At each corner of a printer's lift stand a ball screw and a guide shaft. One plate carries the feet of both on the welded frame; 600 plates a year.

Measured from the screw's axis, x toward the side wall:

- Frame: two rails, 40 mm wide, with centres at x = -140 and +167. Each has M6 threads at y = ±33, which may be half a millimetre out of place.
- Screw bearing: pilot 40 mm in diameter and 17 mm long, and four M5 screws on a 50 mm circle at 45°. The screw's drive end passes down through the plate.
- Shaft foot: a 70 mm flange at x = -90, with two M6 screws on a 55 mm circle at 45° and 225°.
- Load on the screw: 785 N of print and a quarter of the 98 kg bed, 1025 N in all.
- Free width: 46 mm to either side in y.
- Chamber air: up to 70 °C.

The screw and its guide shaft must stay parallel and at a fixed distance, which a welded frame can't promise. So both stand on one milled plate, and the holes for both are made in one set-up. It is 6061 aluminium, 343 x 90 x 20 mm, anodised.

The plate bridges the two rails. Between its screws the load bends it by 1025 x 140 x 167 / 307 = 78,000 N mm. Across the bearing's bore 50 x 20 mm remain, so the stress is 78,000 / 3333 = 23 MPa. It sinks about 0.15 mm. A 12 mm plate would sink 0.7 mm and couldn't hold the 17 mm pilot over its full length.

The 40 mm bore goes right through for the drive end, and a 0.5 mm chamfer leads the pilot in. The bearing and the shaft foot are screwed into tapped holes. The four frame holes are 7 mm for M6, so the plate can be shifted 0.5 mm each way to line up the lift. Their screw heads are sunk.

CAD program (build123d, mm):

```python
"""Foot plate. About the ball screw's axis."""

import math
from build123d import *

WIDTH = 1600
SIDE = WIDTH / 2
T = 1.5
LEAD_IN = 0.5  # chamfer at the mouth of each seat
COUNTERBORE_M6, COARSE_M6 = (11, 7), 7  # ISO 273 coarse, for what is lined up on welded work
TUBE = 40
FRAME_X = SIDE - 2 * T
TUBE_X = FRAME_X - TUBE / 2
JOIST_X = 470
SHAFT_X = 520
SCREW_X = 610
SUPPORT_D = 40
SUPPORT_PCD = 50
FOOT_PLATE_X, FOOT_PLATE_W, FOOT_PLATE_T, FOOT_PLATE_SCREWS = (452, 795), 90, 20, 33
SHAFT_FOOT_PCD = 55
XP = (1, 0, 0)
YP = (0, 1, 0)
UP = (0, 0, 1)
DOWN = (0, 0, -1)
BOTH = (-1, 1)
CUT = Mode.SUBTRACT
ON_BASE = (Align.CENTER, Align.CENTER, Align.MIN)


def at(point, way=UP, across=None):
    """The place at a point, with its z axis along way and its x axis along across."""
    return Location(Plane(origin=point, x_dir=across or (YP if way[0] else XP), z_dir=way))


def against(way):
    return tuple(-v for v in way)


def circle_of(d, u=0, v=0, angles=(45, 135, 225, 315)):
    return [(u + d / 2 * math.cos(math.radians(a)), v + d / 2 * math.sin(math.radians(a))) for a in angles]


def level(points, z):
    return [(x, y, z) for x, y in points]


def span(length, middle=0):
    return middle - length / 2, middle + length / 2


def block(xs, ys, zs, mode=Mode.ADD):
    with Locations((sum(xs) / 2, sum(ys) / 2, sum(zs) / 2)):
        Box(abs(xs[1] - xs[0]), abs(ys[1] - ys[0]), abs(zs[1] - zs[0]), mode=mode)


def boss(d, length, points=((0, 0, 0),), way=UP, mode=Mode.ADD):
    with Locations(*[at(p, way) for p in points]):
        Cylinder(d / 2, length, align=ON_BASE, mode=mode)


def drill(d, depth, points=((0, 0, 0),), way=UP):
    boss(d, depth, points, way, CUT)


def lead_ins(d, points, way):
    with Locations(*[at(p, way) for p in points]):
        Cone(d / 2 + LEAD_IN, d / 2, LEAD_IN, align=ON_BASE, mode=CUT)


def seat(d, depth, point, way, both_ends=False):
    """A bore H7 with a chamfered mouth."""
    drill(d, depth, [point], way)
    lead_ins(d, [point], way)
    if both_ends:
        lead_ins(d, [Vector(point) + Vector(way) * depth], against(way))


SHAFT_FOOT_ANGLES = (45, 225)

with BuildPart() as p:
    block([x - SCREW_X for x in FOOT_PLATE_X], span(FOOT_PLATE_W), (0, FOOT_PLATE_T))
    seat(SUPPORT_D, FOOT_PLATE_T, (0, 0, FOOT_PLATE_T), DOWN)  # FK15 mount
    drill(5, FOOT_PLATE_T, level(circle_of(SUPPORT_PCD), 0))
    drill(6, FOOT_PLATE_T, level(circle_of(SHAFT_FOOT_PCD, SHAFT_X - SCREW_X, 0, SHAFT_FOOT_ANGLES), 0))
    holes = [(x - SCREW_X, s * FOOT_PLATE_SCREWS, FOOT_PLATE_T) for x in (JOIST_X, TUBE_X) for s in BOTH]
    drill(COARSE_M6, FOOT_PLATE_T, holes, DOWN)
    drill(*COUNTERBORE_M6, holes, DOWN)

result = p.part
```
